- A small curled hand that ends the right arm of a toy robot. It is for looks and for a child to hold.
- Datum: centre of the arm's front end; forward is out of the arm, and the toy's body lies to the left as seen from behind.
- The arm's end is 12.6 mm across. Its socket is 9.3 mm across, with flats 7.7 mm apart at top and bottom, runs 12.5 mm deep and narrows by 0.6 degrees a side.
- A child pulls it forward with 90 N, or sideways or upward with 67 N, acting 7 mm ahead of the arm. It must neither come off nor turn.
- Age three and up: no sharp edges, and colour that can't be licked off.
- 100,000 a year.

The hand is moulded in coloured ABS, which bonds well to an arm of the same plastic. A spigot, 9.2 mm across with flats 7.6 mm apart, goes 5 mm into the socket; the flats set the hand upright and stop it turning. The bond covers about 28 x 5 = 140 mm², so a 90 N pull asks only 0.64 MPa of it. Pushed up with 67 N at 7 mm, the spigot bends with about 8 MPa.

A rounded cuff, 12 mm across, covers the joint. The fingers curl toward the body and reach 12.4 mm ahead. They form one block up to 10.4 mm high, with three grooves as knuckles, because separate fingers this small would snap. The thumb is joined at its root.

A solid block would sink as it cools, so a stepped pocket runs in from the spigot's end, where the arm hides it.

The part in CadQuery (millimetres):

```python
"""Right hand."""

import math
import cadquery as cq

DRAFT = 1
RIB_DRAFT = 0.5
ARM_L = 28
ARM = [(5.2, -5.5), (5.2, -8), (5.8, -10.5), (6.2, -13), (5.9, -13.4), (5.9, -14.2), (6.9, -15.4), (7.2, -17), (7.2, -20), (6.8, -20.4), (6.8, -21), (7.1, -21.4), (6.9, -25), (6.3, -ARM_L)]
WRIST_D, WRIST_FLATS, WRIST_L = 9.2, 7.6, 5
HAND = [(4.8, -1), (4.4, -4.5), (2.8, -8.5), (0.6, -12.4), (-5.2, -12.4), (-6, -9.6), (-3.2, -8.7), (-3.2, -5.5), (-5.4, -4), (-5.4, -1)]
THUMB, THUMB_Z0, THUMB_Z1, HAND_H = [(-3.6, -2.5), (-7, -3.5), (-9, -8.2), (-6.9, -9), (-3.6, -5.8)], 1.6, 4, 10.4
THUMB_ROOT, THUMB_ROOT_H = [(-3.7, -2.7), (-6.5, -3.5), (-6.5, -6.4), (-5.2, -7.1), (-3.7, -5.7)], 2  # behind the fingers
KNUCKLES = [(4.55, -5), (3.2, -8), (1.7, -10.9)]


def across(y):
    """A sketch plane with x and z as its axes; a positive extrusion runs forward, toward -y."""
    return cq.Plane.named("XZ", (0, y, 0))


def slope(length, angle=DRAFT):
    return abs(length) * math.tan(math.radians(angle))


def outline(points, radius=0, grow=0):
    """A polygon with rounded corners, grown all round; radius is one number, or one for each corner."""
    corners = [cq.Vector(*p) for p in points]
    radii = radius if isinstance(radius, list) else [radius] * len(points)
    if sum(a.cross(b).z for a, b in zip(corners, corners[1:] + corners[:1])) < 0:
        corners, radii = corners[::-1], radii[::-1]
    bends = []
    for k, (corner, r) in enumerate(zip(corners, radii)):
        a = (corner - corners[k - 1]).normalized()
        b = (corners[(k + 1) % len(corners)] - corner).normalized()
        turn = math.atan2(a.cross(b).z, a.dot(b))
        out = cq.Vector((a + b).y, -(a + b).x).normalized()
        corner = corner + out * (grow / math.cos(turn / 2))
        if r:
            r = max(r + math.copysign(1, turn) * grow, 0.2)
            reach = r * math.tan(abs(turn) / 2)
            middle = corner - out * (math.copysign(r, turn) * (1 / math.cos(turn / 2) - 1))
            bends.append((corner - a * reach, middle, corner + b * reach))
        else:
            bends.append((corner,))
    edges = []
    for k, bend in enumerate(bends):
        edges.append(cq.Edge.makeLine(bends[k - 1][-1], bend[0]))
        if len(bend) > 1:
            edges.append(cq.Edge.makeThreePointArc(*bend))
    return cq.Wire.assembleEdges(edges)


def tapered(plane, points, length, radius=0, draft=DRAFT):
    """An outline drawn out of its plane; it shrinks by the draft as it goes."""
    start = outline(points, radius).moved(plane.location)
    end = outline(points, radius, -slope(length, draft)).moved(plane.location * cq.Location(cq.Vector(0, 0, length)))
    return cq.Workplane(obj=cq.Solid.makeLoft([start, end], True))


def oblong(u0, u1, v0, v1):
    return [(u0, v0), (u1, v0), (u1, v1), (u0, v1)]


def posts(plane, places, d, length, draft=RIB_DRAFT):
    """Round bosses or holes, d across in the plane; a negative draft widens them as they go."""
    way = cq.Vector(0, 0, math.copysign(1, length))
    post = cq.Solid.makeCone(d / 2, d / 2 - slope(length, draft), abs(length), cq.Vector(0, 0, 0), way)
    return cq.Workplane(plane).pushPoints(places).eachpoint(lambda loc: post.moved(loc), True)


def wrist(y, length):
    """The flatted spigot of the hand."""
    draft = RIB_DRAFT + 0.1
    flats = oblong(-WRIST_D, WRIST_D, -WRIST_FLATS / 2, WRIST_FLATS / 2)
    return posts(across(y), [(0, 0)], WRIST_D, -length, draft).intersect(tapered(across(y), flats, -length, draft=draft))


def hand_core():
    return tapered(across(WRIST_L), oblong(-1.7, 2, -2.5, 2.5), WRIST_L + 7.5, 1).union(
        tapered(across(-7), oblong(-1.4, 0.7, -2.2, 2.2), 3.9, 0.8)
    )


def make_left_hand():
    """The left hand, about the centre of the arm's front end; the toy's body lies toward -x."""
    middle = cq.Plane.named("XY")
    thumb_plane = cq.Plane.named("XY", (0, 0, THUMB_Z0))

    # curled fingers
    fingers = (
        tapered(middle, HAND, -HAND_H / 2, 1.1, draft=2)
        .union(tapered(middle, HAND, HAND_H / 2, 1.1, draft=2))
        .intersect(tapered(across(0), oblong(-9, 5.1, -HAND_H / 2 - 0.3, HAND_H / 2 + 0.3), 14, [1, 3.6, 3.6, 1], draft=4.5))
        .cut(posts(middle, KNUCKLES, 1, -HAND_H / 2, -DRAFT))
        .cut(posts(middle, KNUCKLES, 1, HAND_H / 2, -DRAFT))
    )
    cuff = posts(across(0), [(0, 0)], 2 * ARM[-1][0] - 0.6, 3, 8).edges("<Y").fillet(1)

    return (
        fingers.union(cuff)
        .union(tapered(thumb_plane, THUMB, THUMB_Z1 - THUMB_Z0, 0.6))
        .union(tapered(thumb_plane, THUMB_ROOT, -THUMB_ROOT_H, 0.6))
        .union(wrist(0, WRIST_L))
        .cut(hand_core())
    )


result = make_left_hand().mirror("YZ")
```
